An egg-shaped cover closes the oil room of a spur gear train in a robot's wrist. Its joint has to stay oil-tight while the wrist turns any way up, and the cover is taken off now and then to reach the gears.

Datum: the axis of the larger gear room, in the plane of the joint.
- Cover: its edge follows a circle of radius 82 at (−5, 0) and one of radius 52 at (120, 0), joined by tangents. Its flat rim is 20 mm wide.
- Eight M6 screws, at (−63, ±40), (0, ±71), (76, ±54) and (150, ±31).
- Both faces are milled. The joint is 0.85 mm thick when closed.
- Mineral gear oil, warm, without pressure.
- 500 a year.

Warm mineral oil points to nitrile rubber. A 1 mm sheet closed to 0.85 mm is squeezed by 15%, enough for two milled faces without pressure behind the oil. A thicker sheet would let the cover's screws settle more.

The ring follows the cover's edge 2 mm inside it, which keeps the rubber from showing or getting caught. Rubber keeps its volume: squeezed by 15%, the ring spreads from 17 to 20 mm, or 1.5 mm at each edge. Its outer edge stays 0.5 mm inside the cover; its inner edge stands 0.5 mm into the oil room, clear of the gears. Cut only 0.5 mm inside the cover's edge, the ring would be 18.5 mm wide, spread to about 21.8 mm, or 1.6 mm at each edge, and stand about 1 mm outside the cover. With 6.6 mm holes for the M6 screws, at least 3.5 mm of rubber remains on every side of a hole as cut.

The screw holes also hold the gasket in place while the cover goes on, so it needs no glue and comes off cleanly. It is laser-cut from flat sheet, which costs no tooling at 500 a year.

The part in build123d (millimetres):

```python
"""Cover gasket."""

import math
from collections import namedtuple
from build123d import *

GASKET_T, GASKET_FITTED = 1, 0.85  # nitrile, squeezed 15%
FORK_OUT = 108
SPUR_MODULE = 2.5
SPUR_TEETH = 24
CROSS_X = 2 * SPUR_MODULE * SPUR_TEETH
OVAL = [(-5, 0, 82), (CROSS_X, 0, 52)]
CLEARANCE = {3: 3.4, 4: 4.5, 5: 5.5, 6: 6.6, 8: 9, 10: 11, 12: 13.5, 16: 17.5, 20: 22, 24: 26}
FORWARD = (1, 0, 0)
RIGHT = (0, -1, 0)
UP = (0, 0, 1)
CUT = Mode.SUBTRACT
Hole = namedtuple("Hole", "place d depth thread pitch kind", defaults=(0, 0, "drill"))  # goes down the place's Z; thread: its depth
Screws = namedtuple("Screws", "size length grip places")  # places: under the heads


def facing(at, way, x=None):
    """A place whose Z points that way."""
    return Location(Plane(at, x_dir=x or (UP if abs(way[0]) > 0.99 else Vector(FORWARD) - Vector(way).normalized() * Vector(way).normalized().X), z_dir=way))


def point(place, *xyz):
    return tuple(round(v, 6) + 0.0 for v in (place * Pos(*xyz)).position)


def heading(place, way=UP):
    return tuple(round(v, 9) + 0.0 for v in ((place * Pos(*way)).position - place.position).normalized())


def outline(corners, inset=0):
    """A face through corners (u, v) or (u, v, radius), its edges moved in by inset."""
    spots = [Vector(c[0], c[1]) for c in corners]
    hand = math.copysign(1, sum(a.cross(b).Z for a, b in zip(spots, spots[1:] + spots[:1])))
    turns = []
    for k, corner in enumerate(corners):
        come, go = (spots[k] - spots[k - 1]).normalized(), (spots[(k + 1) % len(spots)] - spots[k]).normalized()
        bend = math.atan2(come.cross(go).Z, come.dot(go))
        tip = spots[k] + Vector(UP).cross(come + go).normalized() * (hand * inset / math.cos(bend / 2))
        radius = max(corner[2] - math.copysign(1, bend * hand) * inset, 3) if len(corner) > 2 else 0
        run = radius * abs(math.tan(bend / 2))
        turns.append([tip - come * run, tip + (go - come).normalized() * (radius / math.cos(bend / 2) - radius), tip + go * run] if radius else [tip])
    edges = []
    for before, turn in zip(turns[-1:] + turns, turns):
        edges += [Edge.make_line(before[-1], turn[0])] + ([Edge.make_three_point_arc(*turn)] if len(turn) > 1 else [])
    face = Face(Wire(edges))
    return face if face.normal_at().Z > 0 else -face


def lobed(circles, inset=0):
    """A face round circles (u, v, radius), anticlockwise; a fourth number is the radius of a hollow arc to the next one."""
    spans = []
    for a, b in zip(circles, circles[1:] + circles[:1]):
        p, q, r, s = Vector(a[:2]), Vector(b[:2]), a[2] - inset, b[2] - inset
        way, gap = (q - p).normalized(), (q - p).length
        out = way.cross(Vector(UP))
        if len(a) > 3:
            hollow = a[3] + inset
            along = ((r + hollow) ** 2 - (s + hollow) ** 2 + gap ** 2) / (2 * gap)
            centre = p + way * along + out * math.sqrt((r + hollow) ** 2 - along ** 2)
            u, v = (p - centre).normalized(), (q - centre).normalized()
            spans.append(Edge.make_three_point_arc(*(centre + w.normalized() * hollow for w in (u, u + v, v))))
        else:
            side = way * ((r - s) / gap) + out * math.sqrt(1 - ((r - s) / gap) ** 2)
            spans.append(Edge.make_line(p + side * r, q + side * s))
    return Face(Wire([e for a, b in zip(spans, spans[1:] + spans[:1]) for e in (a, Edge.make_tangent_arc(a @ 1, a % 1, b @ 0))]))


def spun(corners):
    """A section of corners (radius, z) revolved about Z."""
    return Solid.revolve(Plane.XZ * outline(corners), 360, Axis.Z)


def through(screws, skip=0, depth=None):
    return [Hole(p * Pos(0, 0, -skip), CLEARANCE[screws.size], depth or screws.grip - skip + 1) for p in screws.places]


def seen_from(place, features):
    """Holes or seats of a link, in the coordinates of a piece at that place on it."""
    return [f._replace(place=place.inverse() * f.place) for f in features]


def drilled(holes):
    """What the drills and taps take away."""
    cuts = []
    for hole in holes:
        core = round(hole.d - hole.pitch + 0.001, 1) if hole.thread else hole.d
        section = [(0, 0), (hole.d / 2, 0)] + ([(hole.d / 2, -hole.thread), (core / 2, -hole.thread)] if hole.thread else [])
        section += [(core / 2, -hole.depth), (0, -hole.depth - (0 if hole.kind == "flat" else 0.3 * core))]
        cuts.append(facing(point(hole.place), heading(hole.place)) * spun(section))
    return cuts


def on_y(y, way, x=0, z=0):
    return facing((x, y, z), way)


OVAL_SCREWS = Screws(6, 20, 8, [on_y(-FORK_OUT - 8, RIGHT, x, side * z) for x, z in ((-63, 40), (0, 71), (76, 54), (150, 31)) for side in (1, -1)])
COVER_AT = on_y(-FORK_OUT - GASKET_FITTED, RIGHT)


def cover_gasket_blank():
    with BuildSketch() as blank:
        add(lobed(OVAL, 2))  # squeezed, the rubber spreads by 1.5 and stays inside the cover's edge
        add(lobed(OVAL, 19), mode=CUT)
        with Locations([point(h.place)[:2] for h in seen_from(COVER_AT, through(OVAL_SCREWS))]):
            Circle(CLEARANCE[OVAL_SCREWS.size] / 2, mode=CUT)
    return blank.sketch.face()


blank = cover_gasket_blank()
thickness = GASKET_T
holes = ()

with BuildPart() as piece:
    extrude(blank, amount=thickness, dir=UP)
    if holes:
        add(drilled(holes), mode=CUT)

result = piece.part
```
